This upper housing closes a robot's right wheel well and holds the swinging gear arm down in its half-round seats. From the arm's pivot, in the wheel's middle plane and at the height of the joint with the chassis: the arm's journals are 28 mm across at 14 mm inboard and 8 mm at 29 mm outboard; the wheel, 70 by 20 mm, is centred 55.6 mm behind and 5 mm below; the arm's case lies 11 to 27 mm outboard, with a radius of 21.3 mm round the wheel's axis. The arm must stop there and after dropping 28 degrees; its 5 mm wide lever, 19 mm outboard, takes a 76 mm long, 20 N spring 26.7 mm up and 6.7 mm ahead, whose rear end hooks here. Chassis posts, with tips 4.4 mm across that rise 1.8 mm above the joint, stand 24.4 mm ahead at 18 mm outboard and 101.6 mm behind at 0; a switch screws on 22 mm behind, 26 mm outboard and 27 mm up. The arm's finger, 3 mm thick and 21 to 27 mm outboard, presses it at the end of the drop; with the arm up it leans 25 degrees ahead and reaches 28 mm from the pivot. Headroom is 35 mm; 300,000 a year.

Only the wheel needs the full height, so the shape is a hood over the tyre, 33.5 mm tall, beside a box of 22 mm over the gear arm. That leaves room on the box's roof for spring and switch. It is moulded in PC-ABS with 2.2 mm walls, and its lower edge carries the upper halves of both journal seats.

The moulding also makes the stops. A rib under the roof meets the arm's case in its upper position. The lever passes through a slot whose rear end catches it after 28 degrees.

The spring pulls 4.7 mm above the roof, 94 N mm at the post's foot. The solid front of that foot, 6.6 by 3.6 mm, sees under 7 MPa, low enough for a lasting load on this plastic. A window behind the post forms its hook. A second slot lets the arm's finger reach the switch. Two 4.6 mm holes fit over the chassis posts.

The part in CadQuery (millimetres):

```python
"""Right wheel housing, in the robot's coordinates.

The origin is on the floor, midway between the wheels; front is -y, right is -x.
The brief's datum, on the arm's pivot, lies at (-120, -55.6, 40)."""

import math
import cadquery as cq

WALL, DRAFT = 2.2, 1
SMALL_PILOT = 1.75
SMALL_BOSS = 4.4


def polar(r, degrees, centre=(0, 0)):
    return centre[0] + r * math.cos(math.radians(degrees)), centre[1] + r * math.sin(math.radians(degrees))


STAGES = ((0.5, 12, 48), (0.6, 12, 52), (0.8, 12, 42))
CASE_SPLIT = 10
CASE_DEEP = 16
PIN_1 = STAGES[0][0] * sum(STAGES[0][1:]) / 2
PIN_2 = PIN_1 + STAGES[1][0] * sum(STAGES[1][1:]) / 2
ARM_LENGTH = PIN_2 + STAGES[2][0] * sum(STAGES[2][1:]) / 2
WHEEL_R = 35
WHEEL_WIDE = 20
TRACK = 240
ARM_X, PIVOT_Z, ARM_DROP, ARM_R = (TRACK + WHEEL_WIDE) // 2 + 1, 40, 28, (15, 21.3)
ARM_SLOPE = math.degrees(math.asin((PIVOT_Z - WHEEL_R) / ARM_LENGTH))
PIVOT_Y = -ARM_LENGTH * math.cos(math.radians(ARM_SLOPE))
WELL, STEP_X, STEP_TOP, HOOD_TOP = (105, 150.2, -74.2, 40.2), 133.5, 62, 73.5
HOUSING_SCREWS = [(138, -80), (120, 46)]
HOOK_R = 27.5
HOOK_HALF = 2.5
SPRING_X = 139
SPRING_LENGTH = 76
HOOK = polar(HOOK_R, 90 + ARM_DROP / 2, (PIVOT_Y, PIVOT_Z))  # y, z
SPRING_Y = HOOK[0] - 1.8
DROP_SCREW = (146, -33.5)
DROP_SEAT = 67
DROP_FACE = -50.5


def block(x0, x1, y0, y1, z0, z1, draft=DRAFT, r=0):
    """A rectangle at z0, its corners rounded to r, drawn to z1; it narrows that way by its draft."""
    base = cq.Workplane("XY", origin=((x0 + x1) / 2, (y0 + y1) / 2, z0)).rect(x1 - x0 - 2 * r, y1 - y0 - 2 * r)
    if r:
        base = base.offset2D(r)
    return base.extrude(z1 - z0, taper=draft)


def pilot(spot, mouth, depth, d):
    """A blind screw hole that goes down, with a lead-in, d across at half depth."""
    taper = depth / 2 * math.tan(math.radians(0.6))
    return (
        cq.Workplane("XZ", origin=(*spot, mouth))
        .polyline([(0, 0), (d / 2 + 0.3, 0), (d / 2 + taper, -0.4), (d / 2 - taper, -depth), (0, -depth)])
        .close()
        .revolve(360, (0, 0), (0, 1))
    )


def trunnion_seats():
    """The two round seats of a gear arm: for its inboard and its outboard journal."""
    inboard = cq.Workplane("YZ", origin=(WELL[0] - 2, PIVOT_Y, PIVOT_Z)).circle(28.3 / 2).extrude(7)
    outboard = cq.Workplane("YZ", origin=(WELL[1] - 5, PIVOT_Y, PIVOT_Z)).circle(8.3 / 2).extrude(7)
    return inboard, outboard


def housing_body(inset):
    """A low box over the gear arm, and a hood over the wheel."""
    x0, x1, y0, y1 = WELL
    hood = block(x0 + inset, STEP_X + 0.6 - inset, y0 + inset, y1 - inset, PIVOT_Z, HOOD_TOP - inset, r=3.4 - inset)
    slope = (
        cq.Workplane("YZ", origin=(100, 0, 0))
        .polyline([(-90, STEP_TOP - 1 - inset), (y0 + 4, STEP_TOP - 1 - inset), (-40, HOOD_TOP - inset), (-40, 90), (-90, 90)])
        .close()
        .extrude(60)
    )
    low_box = block(x0 + inset, x1 - inset, y0 + inset, y1 - inset, PIVOT_Z, STEP_TOP - inset, r=3.4 - inset)
    return hood.cut(slope).union(low_box)


HOOK_POST = SPRING_Y + SPRING_LENGTH


def hook_window():
    return block(SPRING_X - 2, SPRING_X + 2, HOOK_POST - 1.2, HOOK_POST + 1.5, STEP_TOP - WALL, HOOK[1] + 0.7, 0.6)


def make_left_housing():
    lean = math.radians(ARM_DROP / 2)
    reach = (STEP_TOP - PIVOT_Z) * math.tan(lean) + HOOK_HALF / math.cos(lean)
    lugs = (
        cq.Workplane("XY", origin=(0, 0, PIVOT_Z))
        .pushPoints([(x, y - math.copysign(2.5, y)) for x, y in HOUSING_SCREWS])
        .slot2D(5 + 9, 9, 90)
        .extrude(2)
    )
    housing = housing_body(0).union(lugs).cut(housing_body(WALL))

    # the slot's rear end stops the dropping arm; the rib stops the rising one
    housing = housing.cut(
        block(SPRING_X - 2.6, SPRING_X + 2.6, PIVOT_Y - reach - 4, PIVOT_Y + reach, STEP_TOP - WALL, STEP_TOP, 0)
    ).union(
        block(ARM_X + CASE_SPLIT - 3, ARM_X + CASE_SPLIT + 3, -1.2, 1.2, STEP_TOP - 1, WHEEL_R + ARM_R[1])
    )

    # slot for the arm's finger, hook post of the spring, seat of the drop switch
    housing = (
        housing
        .cut(block(ARM_X + CASE_SPLIT - 0.5, ARM_X + CASE_DEEP + 0.5, PIVOT_Y - 14, DROP_FACE - 1, STEP_TOP - WALL, STEP_TOP, 0))
        .union(block(SPRING_X - 1.7, SPRING_X + 1.7, HOOK_POST - 4.6, HOOK_POST + 0.4, STEP_TOP, HOOK[1] + 2.4, 0.6))
        .union(block(SPRING_X - 3.3, SPRING_X + 3.3, HOOK_POST - 4.8, HOOK_POST + 2.8, STEP_TOP, HOOK[1] - 0.8, r=1))
        .cut(hook_window())
    )
    seat_high = DROP_SEAT - STEP_TOP
    seat = (
        cq.Workplane("XY", origin=(*DROP_SCREW, STEP_TOP))
        .circle(SMALL_BOSS / 2 + seat_high * math.tan(math.radians(0.6)))
        .extrude(seat_high, taper=0.6)
    )
    housing = housing.union(seat).cut(pilot(DROP_SCREW, DROP_SEAT, 6, SMALL_PILOT))

    screw_holes = cq.Workplane("XY", origin=(0, 0, PIVOT_Z)).pushPoints(HOUSING_SCREWS).circle(4.6 / 2).extrude(2)
    housing = housing.cut(screw_holes)
    for seat in trunnion_seats():
        housing = housing.cut(seat)
    return housing


result = make_left_housing().mirror("YZ")
```
